A drone's 10 L spray tank, moulded in HDPE with a 3 mm wall, needs a threaded mouth for filling. It goes on a flat patch 54 mm across with a 36 mm hole in its middle, and has to be joined for good, tight against water-diluted crop chemicals. The screw cap has an M42 x 2 thread 10 mm long with a 5 mm deep relief above it, where a flat rubber ring of 31 mm bore seals on the mouth's rim; the tank is vented, so there is no pressure to speak of. No air or liquid should be caught at the joint inside, and 240 are needed a year.

Joining for good to an HDPE wall means welding, so the neck must be HDPE too. At 240 a year I turn it from bar, which also makes it round enough to be spin-welded.

A flange 48 mm across and 3 mm thick gives a weld 6 mm wide round the hole and still fits the 54 mm flat. Below it a 35.8 mm spigot centres the neck in the 36 mm hole. It is 3 mm long and ends flush with the inside of the wall, so it makes no dam for liquid or air.

The neck stands 19 mm high. A 4 mm relief above the flange lets the threading tool run out, and the M42 x 2 thread runs from there to a chamfered top. The 31 mm bore matches the seal and leaves a flat rim 4 mm wide for it to press on.

The model, in build123d:

```python
"""Filler neck."""

from build123d import *

TANK_WALL = 3
FILLER_HOLE = 36
FILLER_BORE = 31
FILLER_M, FILLER_PITCH, FILLER_FLANGE, FILLER_FLANGE_T, FILLER_RELIEF, FILLER_H = 42, 2, 48, 3, 4, 19
UP = (Align.CENTER, Align.CENTER, Align.MIN)
Z = Vector(0, 0, 1)


def rod(at, way, d, length, mode=Mode.ADD):
    with Locations(Plane(at, z_dir=way)):
        Cylinder(d / 2, length, align=UP, mode=mode)


def hole(at, way, d, depth):
    rod(at, way, d, depth, Mode.SUBTRACT)


def half_section(points):
    """The (radius, z) outline of a round piece."""
    with BuildSketch(Plane.XZ) as section:
        with BuildLine():
            Polyline(*points, close=True)
        make_face()
    return section.sketch


FILLER_CORE = FILLER_M - 1.5 * FILLER_PITCH
SPIGOT_PLAY = 0.2


def filler_neck_section():
    r, spigot, root, thread_from = FILLER_M / 2, (FILLER_HOLE - SPIGOT_PLAY) / 2, FILLER_CORE / 2, FILLER_FLANGE_T + FILLER_RELIEF
    return [(0, FILLER_H), (root, FILLER_H), (r, FILLER_H - r + root), (r, thread_from), (root, thread_from), (root, FILLER_FLANGE_T), (FILLER_FLANGE / 2, FILLER_FLANGE_T),
            (FILLER_FLANGE / 2, 0), (spigot, 0), (spigot, -TANK_WALL), (0, -TANK_WALL)]


with BuildPart() as neck:
    revolve(half_section(filler_neck_section()), Axis.Z)
    hole((0, 0, FILLER_H), -Z, FILLER_BORE, FILLER_H + TANK_WALL)

result = neck.part
```
